- Lower guide and end stop for a sliding rod that carries a suction cup.
- Datum: lower end face of the tubular holder it closes.
- Holder: brass, 19 mm outside, M17 x 1 thread inside, 7.5 mm deep.
- Rod: stainless, 12.95 mm across, slides 20 mm, by hand force only.
- Above: a collar on the rod, 15.6 mm across, lands on this part and hangs the load on it. Keep below +7 mm.
- Below: the rod's 19 mm hexagon lands on it at the end of the upward stroke. Keep above -3 mm.
- Loads: 300 N in normal lifting, 1,000 N when a stuck cup is torn off.
- Must come out with a spanner for service.
- Stone dust and water. 240 a year.

Brass runs well against a stainless rod and turns quickly, so the guide needs no separate bush. Thread, shoulder and bore are cut in one chucking, which keeps the rod in line with the holder.

The 13 mm bore gives 0.05 mm of play and guides over almost the full 7.5 mm height. Of that, 5.5 mm is threaded end and 2 mm is a head as wide as the holder. A relief behind the head lets it seat squarely and leaves a 1.3 mm wall.

The collar lands on the upper face. Inside the chamfers the ring of contact is 13.4 to 15.2 mm, about 40 mm2, so a cup torn off at 1,000 N presses with 25 MPa. Two flats, 17 mm apart on the head, take a spanner. Nickel plating protects the outside of the brass from wet stone dust. The bore must be plugged during plating and stay bare: nickel is apt to gall on a stainless rod, and its thickness would come off the 0.05 mm of play.

CAD program (CadQuery, mm):

```python
"""Stem gland."""

import cadquery as cq

FINE_RELIEF = 1.4
FINE_RELIEF_W = 1.5
LEAD_IN = 0.5
GUIDE_D = 13
GLAND_HEAD, GLAND_FLATS = 2, 17
GLAND_D, GLAND_L = 17, 5.5  # M17x1; a cup that pulls off puts 18 MPa in the sleeve round it
HOLDER_D = 19


def half_section(*loops):
    """A section to revolve about z, from (radius, z) points."""
    points = [point for loop in loops for point in loop]
    return cq.Workplane("XZ").polyline(points).close()


def wall(d, start, end, edge=LEAD_IN):
    """Points along an outside diameter, chamfered at both ends."""
    return [(d / 2 - edge, start), (d / 2, start + edge), (d / 2, end - edge), (d / 2 - edge, end)]


def bore(d, start, end, edge=LEAD_IN):
    """Points down a bore, chamfered at both ends."""
    return [(d / 2 + edge, end), (d / 2, end - edge), (d / 2, start + edge), (d / 2 + edge, start)]


def relief(d, start, under=FINE_RELIEF, width=FINE_RELIEF_W):
    """Points through the relief at the root of a thread."""
    return [((d - under) / 2, start), ((d - under) / 2, start + width), (d / 2, start + width)]


def two_flats(across, start, end):
    return (
        cq.Workplane("XY", origin=(0, 0, start))
        .pushPoints([(0, across), (0, -across)])
        .rect(2 * across, across)
        .extrude(end - start)
    )


GLAND_FLANGE = [*wall(HOLDER_D, -GLAND_HEAD, 0, 0.3)[:2], (HOLDER_D / 2, 0)]
GLAND_END = wall(GLAND_D, 0, GLAND_L, 0.6)[2:]
GLAND_BORE = bore(GUIDE_D, -GLAND_HEAD, GLAND_L, 0.2)

gland = (
    half_section(GLAND_FLANGE, relief(GLAND_D, 0), GLAND_END, GLAND_BORE)
    .revolve(360, (0, 0, 0), (0, 1, 0))
    .cut(two_flats(GLAND_FLATS, -GLAND_HEAD, 0))
)

result = gland
```
